- Carries one of the four locating pins of a small motor pump in a handheld housing, and keeps the pump's 100 Hz shake out of the hand.
- Pin: 3 mm across, 3 mm long, standing on a flat face of the pump (the datum). Two of the four stand on ears of that face only 4.6 mm wide.
- Socket in the housing: 4.5 mm bore, 6.8 mm outside, with a mouth, flared to 5.2 mm, 1.0 mm from the datum.
- Pump and housing must not touch, along the pin or across it.
- It has to stay on the pin while the pump is laid in the housing.
- 80,000 a year.

Between the pin and a 4.5 mm socket there is a ring of only 0.75 mm, and between the two faces 1.0 mm. Rubber that fills both is too stiff, so the pump hangs on three thin rubber arms in a wider socket.

I mould it in liquid silicone, which stays soft and fills thin walls. A hub of 3.6 mm with a 2.9 mm bore sits on the pin. Three arms, 0.4 mm wide and 0.6 mm high, join it to a rim of 6.1 mm, which sits in a socket of 6 mm. The rim's flange, 8 mm across and 0.6 mm thick, lies on the socket's mouth, which pushes it 0.2 mm toward the pump: enough to leave no rattle. It stays 0.4 mm clear of the pump's face, and catches the pump in a jolt.

The bore grips the 3 mm pin by 0.1 mm, so the bush stays put during assembly. It is 3.4 mm long against the pin's 3, so the pin's end stays inside the rubber. A 0.2 mm taper at the rim's tip leads it into the socket.

A solid bush in the 4.5 mm socket would not keep the 100 Hz shake out of the hand. Even in soft silicone of 1 MPa, each one has a sideways stiffness of at least 3 × 1.5 / 0.75 = 6 N/mm. Four of them under a pump of about 22 g resonate at 166 Hz or more, so the shake reaches the housing in full or stronger. Isolation needs well under 71 Hz.

The arms are 0.75 mm long once in place, so each mount has 1.5 × 0.4 × 0.6 / 0.75 = 0.48 N/mm sideways, or about 0.5. Four of them, with about 0.6 N/mm from the pump's two hoses, make 2.6 N/mm and a resonance of 55 Hz: some 40% of the shake gets through. Along the pin each mount has only about 0.19 N/mm, so there the resonance is near 40 Hz, and the pump settles by 0.16 mm when the housing lies on its side. Turned down to about half speed, the pump meets its resonance and shakes the hand more than it would in solid bushes.

This takes more room than the brief gives. I ask the housing's designer for sockets of 6 mm bore and 8.3 mm outside, flared to 6.7 mm at the mouth, which stays 1.0 mm from the datum. I ask the pump's designer for ears 7.5 mm wide, for the flange to catch, and for 5 mm free round each pin's axis: the pump can swing 0.75 mm sideways before hub meets rim, and must not touch a socket on the way. The pins move to suit, with one ear beside the motor, so that they stand round the pump's centre of mass.

The part in build123d (millimetres):

```python
"""Pump mount. A rubber bush between each of the pump's four pins and its socket."""

from build123d import *

PIN_D = 3
MOUNT_D = 6.1  # in a socket of 6
MOUNT_L = 3.4
MOUNT_FLANGE, FLANGE_T = (8, 1.2), 0.6  # the socket's mouth pushes it 0.2 toward the pump
HUB_D, RIM_BORE, RIM_L = 3.6, 5.3, 3
ARM, ARM_Z = (0.4, 0.6), 2.3  # width and height; thin, to keep the pump's shake from the housing


def turned(*points):
    """A body of revolution about z, from (radius, z) corners."""
    with BuildPart() as body:
        with BuildSketch(Plane.XZ):
            Polygon(*points, align=None)
        revolve(axis=Axis.Z)
    return body.part


bore, r, (flange, high) = PIN_D / 2 - 0.05, MOUNT_D / 2, MOUNT_FLANGE

hub = turned((bore, 0), (HUB_D / 2, 0), (HUB_D / 2, MOUNT_L), (bore, MOUNT_L))
rim = turned((RIM_BORE / 2, high - FLANGE_T), (flange / 2, high - FLANGE_T), (flange / 2, high), (r, high),
             (r, RIM_L - 0.4), (r - 0.2, RIM_L), (RIM_BORE / 2, RIM_L))

with BuildPart() as mount:
    add([hub, rim])
    with Locations((0, 0, ARM_Z)), PolarLocations((HUB_D + RIM_BORE) / 4, 3):
        Box((RIM_BORE - HUB_D) / 2 + 0.3, *ARM)  # runs into hub and rim

result = mount.part
```
